Two of these blades form a 17 x 7.5 inch folding propeller on a drone, turning anticlockwise seen from above at up to 6,000 rpm. Each pivots 18 mm from the rotor axis on a 5 mm bush, in a 4.5 mm space between 16 mm washers that a spring presses onto it, beside a hub that ends 9.75 mm from that axis, and its tip must stay within 220 mm. Each blade gives up to 17.5 N of lift, the hub may be upright or upside down while the blade always lifts upward, students handle and break blades, and 400 are needed a year, plus spares.

Both blades of a pair must match in shape and weight, and the section is thin. Moulding gives that, and 400 a year with spares can carry the mould. Glass-filled nylon adds stiffness and still takes knocks.

The root is a 16 mm disc, 4.5 mm thick and centred on the blade's height, so the blade fits a hub either way up. A 5.2 mm hole runs on the bush. With some 16 g centred 94 mm from the rotor axis, the pull at 6,000 rpm is about 600 N, or 27 MPa on the bush. Bending near the root is still to be tested.

Chord is widest, 42.5 mm (39 mm seen from above), at 53 mm radius and narrows to 16 mm near the tip. Twist falls from 22.5 to 8.5 degrees, which keeps the pitch near 190 mm over the outer half. Thickness goes from 3.2 to about 1.5 mm. Both edges keep a 0.8 mm land, which fills in the mould and isn't sharp. The tip is at 215 mm.

The part in FreeCAD (millimetres):

```python
"""Blade CCW."""

import math
import FreeCAD as App
import Part
from FreeCAD import Vector

BLADE_PIVOT = 18
BLADE_ROOT_R = 8
BLADE_ROOT_T = 4.5
BLADE_NOSE = 17
BUSH_D = 5
BLADE_LAND, BLADE_CAMBER = 0.8, 0.035
BLADE_SHANK = [(22, 6, -6, 0, 3, -0.4), (28, 7.9, -8.3, 4, 3.1, -0.4), (35, 10.3, -13, 11, 3.2, -0.2), (44, 12.3, -20, 18, 3.2, 0), (53, 13.3, -26, 22.5, 3.2, 0)]
BLADE_SPAN = [BLADE_SHANK[-1], (82, 14, -24, 18, 3, 0), (113, 13, -20.5, 14.5, 2.6, 0), (144, 11, -17, 12, 2.2, 0), (176, 8.5, -13.5, 10, 1.9, 0), (208, 5.8, -10, 8.5, 1.6, 0)]
BLADE_TIP = [BLADE_SPAN[-1], (212, 4.5, -10.7, 8.5, 1.5, 0.5), (215, -1, -12.5, 8.5, 1.3, 1.7)]
SIDES = (-1, 1)


def sin(a):
    return math.sin(math.radians(a))


def cos(a):
    return math.cos(math.radians(a))


def skin(side, radius, lead, trail, pitch, thick, rise):
    """A line across the blade, from the leading edge back: its upper face (side 1), its lower (-1) or its camber line (0)."""
    chord, stations, points = lead - trail, (0, 0.04, 0.14, 0.33, 0.55, 0.78, 1), []
    for u in stations:
        y = lead - u * chord
        middle = rise + y * math.tan(math.radians(pitch)) + 4 * BLADE_CAMBER * chord * u * (1 - u)
        points.append(Vector(radius - BLADE_PIVOT, y, middle + side * (BLADE_LAND + (thick - BLADE_LAND) * 2.6 * math.sqrt(u) * (1 - u)) / 2))
    curve = Part.BSplineCurve()
    curve.interpolate(Points=points, Parameters=[u ** 0.75 for u in stations])
    return curve


def aerofoil(*row):
    """A cambered section, with a small land at each edge."""
    lower, upper = (skin(side, *row) for side in SIDES)
    return Part.Wire([
        upper.toShape(),
        Part.LineSegment(upper.EndPoint, lower.EndPoint).toShape(),
        lower.toShape(),
        Part.LineSegment(lower.StartPoint, upper.StartPoint).toShape(),
    ])


def loft(rows, ruled=False):
    return Part.makeLoft([aerofoil(*row) for row in rows], True, ruled, False, 8)


def make_blade_ccw():
    """Turns anticlockwise, seen from above. The origin is its pivot. Blades are weighed and paired to 0.02 g."""
    spread = math.degrees(math.acos(BLADE_ROOT_R / BLADE_NOSE))
    low = -BLADE_ROOT_T / 2
    left = Vector(BLADE_ROOT_R * cos(spread), BLADE_ROOT_R * sin(spread), low)
    right = Vector(BLADE_ROOT_R * cos(spread), -BLADE_ROOT_R * sin(spread), low)
    nose = Vector(BLADE_NOSE, 0, low)
    outline = Part.Wire([
        Part.Arc(left, Vector(-BLADE_ROOT_R, 0, low), right).toShape(),
        Part.LineSegment(right, nose).toShape(),
        Part.LineSegment(nose, left).toShape(),
    ])
    root = Part.Face(outline).extrude(Vector(0, 0, BLADE_ROOT_T))

    part = loft(BLADE_SHANK).fuse(loft(BLADE_SPAN)).removeSplitter()
    part = part.fuse(loft(BLADE_TIP, ruled=True)).removeSplitter()
    part = part.fuse(root).removeSplitter()
    bore = Part.makeCylinder((BUSH_D + 0.2) / 2, BLADE_ROOT_T, Vector(0, 0, low))
    return part.cut(bore)


result = make_blade_ccw()
Part.show(result)
```
